Please design the catch that holds one pole of a fuse disconnector on its mounting rail. It must snap on by itself, return by itself, and release with a screwdriver from below.

Heights are from the housing's underside, depths are behind the rail seat, and widths are from the catch's middle.

- Rail: lower edge at height 53, lip 1 mm thick.
- Housing guide: 7.7 either side up to height 24, where it steps in to 5.85 and forms the upper stop.
- From height 42.4 its sides lean outward at 30 degrees to ledges at 45.5, then stand 8.35 either side.
- Rear lips at depth 3.4 leave a slot 4 wide up to height 33.8 and 10.2 wide above.
- Mounting panel at depth 7.5.
- Notch for the screwdriver, open to the front and below: from 9.8 on one side of the middle to 1.2 on the other, its roof at height 17.5, rising to 20.4 at the rail seat.

A 150 N pull on the open handles puts about 95 N on each catch. Indoor use. We need 100,000 a year.

The catch must be slide, spring and hook at once, so I mould it in acetal, which slides well and bends repeatedly.

Two arms, 2.5 mm thick at the root, carry round lobes at height 45.9 that ride on the leaning faces. Pulling the latch down 2.8 mm bends each arm about 1.7 mm inward: 1.5 x 2.5 x 1.7 / 21.9² = 1.3% strain, a little more in fact because the arm is thicker higher up. The same slope drives the latch back.

The nose has a ramp that the rail pushes aside. It rises to height 55, and two ears meet the rail's edge 0.5 mm early. That preloads the arms and leaves 1.5 mm of nose behind the lip. Under 95 N the nose's root sees about 14 MPa.

Wings land on the ledges and limit the pull. A 9 x 3.3 mm window in the lower loop takes the screwdriver. The notch bares 5.7 mm of its width, so a 4 mm blade fits.

CAD program (FreeCAD, mm):

```python
"""Latch. x from its own middle, y forward from the rail seat (so depths are negative), z up from the housing's underside."""

import FreeCAD as App
import Part
from FreeCAD import Vector
from math import cos, radians, tan

POLE = 35
DRAFT = 0.5
PLAY = 0.1
RAIL_LOW = 52.5
RAIL_SLOT = 1.2
BACK = -5.5
HOOK_REACH = 2.5
LATCH_TRAVEL = 2.8
LATCH_BACK = -0.25
LATCH_FACE = -3.1
LATCH_TOP = -5.3
LIP_Y = -3.3
HEAD_X = 4.85
STEM_X = 1.3
LOOP_X = 7.4
SHOULDER_Z, ARM_ROOT, ARM_X, WING_X, WING_Z = 24, 24, (3.1, 5.6), 8.1, 48.8
STOP_Z = 45.5  # the guide's ledges, on which the feet of the pulled latch's wings land
CAM_FOOT, CAM_ANGLE, LOBE_Z, LOBE_R, PRELOAD = (5.85, 42.4), 30, 45.9, 1, 0.06  # off the rail the acetal arms rest almost unstressed
EAR_X, EAR_Z = 6.35, 53.5  # the rail's lower edge pushes the ears 0.5 down, which preloads the arms
LOBE_X = CAM_FOOT[0] + (LOBE_Z - CAM_FOOT[1]) * tan(radians(CAM_ANGLE)) - LOBE_R / cos(radians(CAM_ANGLE)) + PRELOAD


def outline(points, y, amount):
    """Extrudes a polygon in x and z from y toward -y; a point's third number rounds its corner."""
    corners = [Vector(p[0], y, p[1]) for p in points]
    prism = Part.Face(Part.makePolygon(corners + corners[:1])).extrude(Vector(0, -amount, 0))
    for u, v, r in (p for p in points if len(p) == 3):
        middle = Vector(u, y - amount / 2, v)
        prism = prism.makeFillet(r, [e for e in prism.Edges if (e.CenterOfMass - middle).Length < 1e-4])
    return prism


def mirrored(shape):
    return shape.mirror(Vector(0, 0, 0), Vector(1, 0, 0))


(inner, outer), foot = ARM_X, STOP_Z + LATCH_TRAVEL
thickness = LATCH_BACK - LATCH_FACE
half = outline([(0, 15.8), (LOOP_X, 15.8, 0.6), (LOOP_X, SHOULDER_Z), (outer, SHOULDER_Z), (outer, LOBE_Z - 2), (LOBE_X, LOBE_Z), (LOBE_X - 0.4, 47.2), (3.6, 47.2), (2.25, 33.2), (inner, 31.8),
                (inner, ARM_ROOT), (inner - 1, ARM_ROOT), (inner - 1, 31.6), (STEM_X - 0.2, 32.9), (STEM_X - 0.2, WING_Z), (EAR_X, WING_Z), (EAR_X, foot), (WING_X, foot),
                (WING_X, RAIL_LOW - 0.2), (EAR_X, RAIL_LOW - 0.2), (EAR_X, EAR_Z, 0.5), (0, EAR_Z)], LATCH_BACK, thickness)
half = half.fuse(Part.makeCylinder(LOBE_R, thickness, Vector(LOBE_X, LATCH_BACK, LOBE_Z), Vector(0, -1, 0)))
grip = outline([(-LOOP_X, 15, 0.6), (1, 15), (1, 17), (-LOOP_X, 17)], LATCH_BACK, thickness)
plate = half.multiFuse([mirrored(half), grip]).removeSplitter()
plate = plate.cut(Part.makeBox(9, thickness, 20.7 - 17.4, Vector(-4.5, LATCH_FACE, 17.4)))

# stem and nose, with walls that lean in by the mould's draft
lean = (LATCH_BACK - LATCH_TOP) * tan(radians(DRAFT))
nose_z = RAIL_LOW + HOOK_REACH
stem = Part.makeWedge(-STEM_X + lean, LATCH_TOP, 20.7 + lean, 20.7, -STEM_X,
                      STEM_X - lean, LATCH_BACK, WING_Z + 1, WING_Z + 1, STEM_X)
nose = Part.makeWedge(-HEAD_X + lean, LATCH_TOP, WING_Z + lean, WING_Z, -HEAD_X,
                      HEAD_X - lean, LATCH_BACK, nose_z - lean, nose_z, HEAD_X)

# the neck stands behind the arms' way
neck = outline([(0, 42.6), (1, 42.6), (2.2, 43.4, 0.8), (2.2, 47.9, 2), (HEAD_X - 0.1, 48.1), (HEAD_X - 0.1, WING_Z + 1), (0, WING_Z + 1)],
               LIP_Y, LIP_Y - LATCH_TOP)
latch = plate.multiFuse([stem, nose, neck, mirrored(neck)]).removeSplitter()

# the rail's lip climbs the ramp and ends in the slot in front of the nose
ramp = [(-1.8, nose_z), (LATCH_TOP, 50.8), (BACK - 1, 50.8), (BACK - 1, 56), (-1.8, 56), (-1.8, nose_z)]
lip = Part.Face(Part.makePolygon([Vector(-POLE, y, z) for y, z in ramp])).extrude(Vector(2 * POLE, 0, 0))
latch = latch.cut(lip)
slot_z = RAIL_LOW - PLAY
latch = latch.cut(Part.makeBox(2 * HEAD_X, RAIL_SLOT, 56 - slot_z, Vector(-HEAD_X, -RAIL_SLOT, slot_z)))

result = latch.removeSplitter()
Part.show(result)
```
